Each arm of a four-armed surface robot needs buoyancy between its two deck plates, which are 50 mm apart. Twenty pieces a year.

Positions count from the craft's centre, u along the arm and v across; depths from the upper plate's underside.

- Displace at least 1.6 litres.
- Stay within the plates: a ring of radius 325, and an arm 116 wide that joins it with 100 mm radii and ends round at u = 510.
- Leave a channel at least 80 wide midway between arms, for bolts and tools.
- Clear the round hull: radius 276, with a flange of radius 292 and an ear 26 wide reaching u = 325, flared at 20 mm radius into the flange. Flange, ear and its collar reach 9.1 deep.
- Pass 14 mm sleeves at 312/0, 439/0 and 481/±30, a 22 mm post at 367/0, and 6 mm cables at 310/±21, whose grommets stand up 12.4 wide.
- Rain comes through hexagonal openings in the upper plate, from radius 303 outward, and must run off. They are 20 across flats and 24 apart, in rows along the arm; the row at v = 0 is in step with the post, and each next row is shifted by 12.
- The sleeves carry all clamping. Salt water, sun and knocks.

With the clamping taken by sleeves, the piece only has to displace water and stay dry inside. Closed-cell foam does that even when dented. It is routed from slab, sealed and painted against the sun.

The outline follows the plates and stops 52 mm short of each midline, which leaves a 104 mm channel. At 49 mm thick this gives about 1.76 litres after all cuts. The full 50 would leave no room for sealer and paint, and the plates would pinch the foam before the sleeves take the clamping.

The inner bore is 279 in radius, 3 mm clear of the hull. A rebate of radius 294 and 10 mm depth takes the flange, and a 68 x 64 mm pocket of the same depth takes the ear with its flare.

Sleeve and post holes are 0.4 mm over size, so the foam slips on without locating anything. The cable ways are 14 mm, to clear the grommets. Nine grooves across the top, 6 wide and 4 deep, lead rainwater out to the sides. They lie 24 apart from u = 295 to 487, in step with the openings, so that each opening meets a groove or the ear's pocket. With only the six from 343 to 463, water would stand at the arm's end, round 487/0, and in places on the ring, inward of u = 330. The innermost drains into the ear's pocket, and from there down the gap round the hull. The outermost keeps 2 mm free beside the sleeves at 481/±30.

The part in build123d (millimetres):

```python
"""Float. x is u and y is v; z counts up from the float's underside. When it lies on the lower plate, the upper plate's underside is at z = 50, 1 above its top."""

import functools
import math
from build123d import *

ARMS = (45, 135, 225, 315)
DOWN = (Align.CENTER, Align.CENTER, Align.MAX)
RING_R = 325
ARM_W = 116
TIP_U = 452
BLEND_R = 100
CELL_PITCH = 24
BOLT_CIRCLE_R = 312
POST_U = 367
EYE_U = POST_U + 3 * CELL_PITCH
TIP_BOLTS = [(481, -30), (481, 30)]
BRACKET_BOLTS = [(EYE_U, 0), *TIP_BOLTS]
ROOT_BOLT = (BOLT_CIRCLE_R, 0)
CABLE_U, CABLE_V = 310, 21
FLOAT_T = 49  # the plates are 50 apart: 1 is left for sealer, paint and the slab's tolerance
FLOAT_GAP = 104
FLOAT_BORE_R = 279
FLOAT_CORNER = 4
DRAIN_W, DRAIN_DEPTH = 6, 4
DRAINS = [POST_U + k * CELL_PITCH for k in range(-3, 6)]  # each opening of the upper plate meets one, or the ear's pocket
CABLE_WAYS, CABLE_WAY_D = [(CABLE_U, -CABLE_V), (CABLE_U, CABLE_V)], 14
SLEEVE_D = 14
POST_D = 22
FOAM_PLAY = 0.4
FLANGE_R = 292


@functools.cache
def deck_outline(inset=0):
    with BuildSketch() as outline:
        Circle(RING_R - inset)
        for angle in ARMS[:2]:
            SlotCenterToCenter(2 * TIP_U, ARM_W - 2 * inset, rotation=angle)
        roots = [v for v in outline.vertices() if math.hypot(v.X, v.Y) < RING_R + 1]
        fillet(roots, BLEND_R + inset)
    return outline.sketch


@functools.cache
def float_outline():
    with BuildSketch() as outline:
        add(deck_outline(), rotation=45)
        with Locations((FLOAT_GAP / math.sqrt(2), 0)):
            Rectangle(2 * TIP_U, 2 * TIP_U, rotation=-45, align=Align.MIN, mode=Mode.INTERSECT)
        Circle(FLOAT_BORE_R, mode=Mode.SUBTRACT)
        fillet(outline.vertices().sort_by(Axis.X)[:4], FLOAT_CORNER)
    return outline.sketch


FLOAT_REBATE_R, FLOAT_REBATE_DEPTH, EAR_POCKET, EAR_POCKET_CORNER = FLANGE_R + 2, 10, (68, 64), 6  # room for the hull's flanges, their ear and its collar
FLOAT_HOLES = [*[(at, SLEEVE_D + FOAM_PLAY) for at in (*BRACKET_BOLTS, ROOT_BOLT)], ((POST_U, 0), POST_D + FOAM_PLAY),
               *[(at, CABLE_WAY_D) for at in CABLE_WAYS]]

with BuildPart() as foam:
    extrude(float_outline(), FLOAT_T)
    with Locations((0, 0, FLOAT_T)):
        Cylinder(FLOAT_REBATE_R, FLOAT_REBATE_DEPTH, align=DOWN, mode=Mode.SUBTRACT)
    with BuildSketch(Plane.XY.offset(FLOAT_T)):
        with Locations((FLOAT_REBATE_R, 0)):
            RectangleRounded(*EAR_POCKET, EAR_POCKET_CORNER)
    extrude(amount=-FLOAT_REBATE_DEPTH, mode=Mode.SUBTRACT)
    with Locations([(u, 0, FLOAT_T) for u in DRAINS]):
        Box(DRAIN_W, 2 * ARM_W, DRAIN_DEPTH, align=DOWN, mode=Mode.SUBTRACT)
    for at, d in FLOAT_HOLES:
        with Locations(at):
            Hole(d / 2)

result = foam.part
```
